Job: grip a 10 mm manila rope whenever it runs back up, and let it pass when hauled down. It must hold 250 N, and 500 N in test, on new or thinned rope.

Datum is the axis of its 8.3 mm stud and the rope's mid-plane. The rope runs 18 mm to the left; behind it a fixed groove has its floor 23.25 mm from the stud. A bracket lies 8 mm behind the mid-plane, a second plate 10.5 mm in front.

A round 5.5 mm peg, 12 mm from the stud and at 305° with the cam resting on the rope, works in the 6 mm thick bracket's notch. That allows 80° of closing and 35° of opening. A release lobe lifts the same peg by 26°; it moves between 5.75 and 9.75 mm in front of the mid-plane. A spring, 11.1 mm across at most, sits round the stud within 5.7 mm of the bracket and pushes the peg. Outdoors; 5,000 a year.

The harder the rope pulls, the harder this must squeeze, at any rope thickness. So the face is a logarithmic spiral with a constant 15 degree slant, growing from about 13 to 19.5 mm radius. The throat is 10 mm at rest on the rope and 4 mm at the closing stop, which leaves a reserve for thin rope. Lifted by 26 degrees, it is 12 mm.

Eight ratchet teeth, drawn 2 mm deep and left about 1.5 mm deep by their rounded roots, slope so that hauled rope slides over them. They must stay sharp, so the lever is investment cast in 42CrMo4, hardened to 38 HRC and zinc plated; paint would fill the teeth. Their grip on manila needs a trial.

The toothed body ends 4.25 mm in front of the mid-plane, 1.5 mm behind the lobe. Only the 13 mm hub and the peg continue forward. At the back the peg stands out 5 mm, which puts 4.25 mm of it in the notch, and a pocket 6 mm deep and 13.5 mm wide houses the spring.

CAD program (FreeCAD, mm):

```python
"""Cam lever. A ratchet-toothed cam. The peg through its tail takes the spring and the stops behind, and the release lobe in front."""

from math import cos, exp, radians, sin, tan
import FreeCAD as App
import Part
from FreeCAD import Vector

WALL = 5
PLAY = 0.75
ROOT_R = 2
HUB_W = 14.5
STUD_HOLE = 8.5
ROOM = HUB_W + 2 * PLAY
LANE = (WALL + ROOM) / 2
NOSE_R, NOSE_ANGLE, CAM_HUB_R, CAM_SLOPE = 19.5, 270, 6.5, 15
TEETH, TOOTH_H, TOOTH_PITCH, TOOTH_LAND, TOOTH_RAKE = 8, 2, 11.5, 1.5, 2.5  # the last three in degrees about the stud
PEG_R, PEG_ANGLE, PEG_D, PEG_L = 12, 305, 5.5, 5
POCKET_H = 6
LOBE_T = 4
CAM_FRONT = LANE - LOBE_T - 3 * PLAY  # the teeth pass behind the lobe at any end play of cam and lobe


def polar(r, angle):
    return Vector(r * cos(radians(angle)), r * sin(radians(angle)), 0)


def near(body, *points):
    """The upright edges of a body that stand at these points."""
    upright = [e for e in body.Edges if abs(e.tangentAt(e.FirstParameter).z) > 0.99]
    return [min(upright, key=lambda e: e.CenterOfMass.distanceToPoint(p)) for p in points]


def spiral(turn, sunk=0):
    """The point of the cam's face so far behind its nose. The rope's thrust slants by CAM_SLOPE at every width of the throat."""
    return polar(NOSE_R * exp(-tan(radians(CAM_SLOPE)) * radians(turn)) - sunk, NOSE_ANGLE - turn)


# Z = 0 is the middle of the rope
back, peg = Vector(0, 0, PLAY - ROOM / 2), polar(PEG_R, PEG_ANGLE)

turns = [k * TOOTH_PITCH for k in range(TEETH)]
teeth = [p for t in turns for p in (spiral(t - TOOTH_RAKE, TOOTH_H), spiral(t), spiral(t + TOOTH_LAND))]
heel = polar(NOSE_R - 1, NOSE_ANGLE + 10)
outline = [Vector(0, 0, 0), polar(CAM_HUB_R - 1, 155), *teeth[:0:-1], heel, peg]
profile = Part.makePolygon([back + p for p in outline + outline[:1]])
cam = Part.Face(profile).extrude(Vector(0, 0, ROOM / 2 - PLAY + CAM_FRONT))
cam = cam.makeFillet(0.6, near(cam, *teeth[3::3]))
cam = cam.makeFillet(ROOT_R, near(cam, heel))

# room for the spring
r = CAM_HUB_R + 0.25
slot = Part.Wire([
    Part.Arc(Vector(0, r, 0), Vector(-r, 0, 0), Vector(0, -r, 0)).toShape(),
    Part.LineSegment(Vector(0, -r, 0), Vector(2, -r, 0)).toShape(),
    Part.Arc(Vector(2, -r, 0), Vector(2 + r, 0, 0), Vector(2, r, 0)).toShape(),
    Part.LineSegment(Vector(2, r, 0), Vector(0, r, 0)).toShape(),
])
pocket = Part.Face(slot).extrude(Vector(0, 0, POCKET_H))
pocket.Placement = App.Placement(back, App.Rotation(Vector(0, 0, 1), PEG_ANGLE))
hub = Part.makeCylinder(CAM_HUB_R, ROOM + WALL / 2 - 2 * PLAY - POCKET_H, back + Vector(0, 0, POCKET_H))
pin = Part.makeCylinder(PEG_D / 2, ROOM + WALL / 2 - 2 * PLAY + PEG_L, back + peg - Vector(0, 0, PEG_L))
bore = Part.makeCylinder(STUD_HOLE / 2, ROOM + WALL, back)

result = cam.cut(pocket).fuse(hub).fuse(pin).cut(bore).removeSplitter()
Part.show(result)
```
